A ball bearing, 25 × 52 × 15 mm, sits in a motor's front casting and must not move rearward, even while the rotor is handled before the rear end is fitted. Taking the bearing's rear face as datum, the casting offers three bosses 0.2 mm lower, with M4 threads on a 79 mm circle, 120° apart. Through the middle turns a shaft collar of 32 mm. The winding starts 6.5 mm behind the datum, and the casting's inner wall is 57 mm from the axis. The thrust is 98 N, and the outer ring must be clamped without play; 30,000 sets are built a year.

A flat ring with three ears does this in one press stroke. I stamp it from 2.5 mm DC01 in a compound die, then tumble and zinc-plate it.

The 45 mm bore covers 3.5 mm of the outer ring's face and clears the turning collar by 6.5 mm all round. The ring's body is about 65 mm across, and the ears reach out to 46.5 mm from the axis, round the M4 screws in their 4.5 mm holes.

The bosses lie 0.2 mm below the bearing, so the plate touches the bearing first. Tightening the screws springs the ears down onto the bosses, which clamps the bearing whatever small error its width or seat has. A plate that met bearing and bosses at one level could leave play.

With low button heads of 2.2 mm the whole stack is 4.7 mm high, short of the winding.

CAD program (CadQuery, mm):

```python
"""Bearing retainer."""

from math import cos, radians, sin
import cadquery as cq

CLEAR = {2: 2.2, 2.5: 2.9, 3: 3.4, 4: 4.5, 6: 6.6}
RETAINER_CIRCLE = 79
RETAINER_ANGLE = 90
RETAINER_THICK, RETAINER_BORE, RETAINER_D, RETAINER_EAR = 2.5, 45, 66, 7


def polar(r, angle):
    return r * cos(radians(angle)), r * sin(radians(angle))


def circle_of(d, count, first=0):
    return [polar(d / 2, first + 360 * k / count) for k in range(count)]


def turned(points, angle):
    c, s = polar(1, angle)
    return [(x * c - y * s, x * s + y * c, *rest) for x, y, *rest in points]


RETAINER_SCREWS = circle_of(RETAINER_CIRCLE, 3, RETAINER_ANGLE)


def plate(points, thick):
    """A plate from corners (x, y, radius)."""
    body = cq.Workplane("XY").polyline([p[:2] for p in points]).close().extrude(thick)
    for radius in sorted({p[2] for p in points}):
        spots = [cq.Vector(x, y, thick / 2) for x, y, r in points if r == radius]
        body = (
            body.edges("|Z")
            .filter(lambda e: any((e.Center() - s).Length < 1e-5 for s in spots))
            .fillet(radius)
        )
    return body


RETAINER_EDGE = [corner for k in range(3) for corner in turned(
    [(*polar(RETAINER_D / 2 * 1.1, -60), 40), (RETAINER_D / 2 - 1, -RETAINER_EAR - 4, 8), (RETAINER_CIRCLE / 2 + RETAINER_EAR, -RETAINER_EAR + 1, 5),
     (RETAINER_CIRCLE / 2 + RETAINER_EAR, RETAINER_EAR - 1, 5), (RETAINER_D / 2 - 1, RETAINER_EAR + 4, 8)], RETAINER_ANGLE + 120 * k)]

retainer = (
    plate(RETAINER_EDGE, RETAINER_THICK)
    .faces(">Z").workplane(origin=(0, 0, 0))
    .hole(RETAINER_BORE)
    .pushPoints(RETAINER_SCREWS)
    .hole(CLEAR[4])
)

result = retainer
```
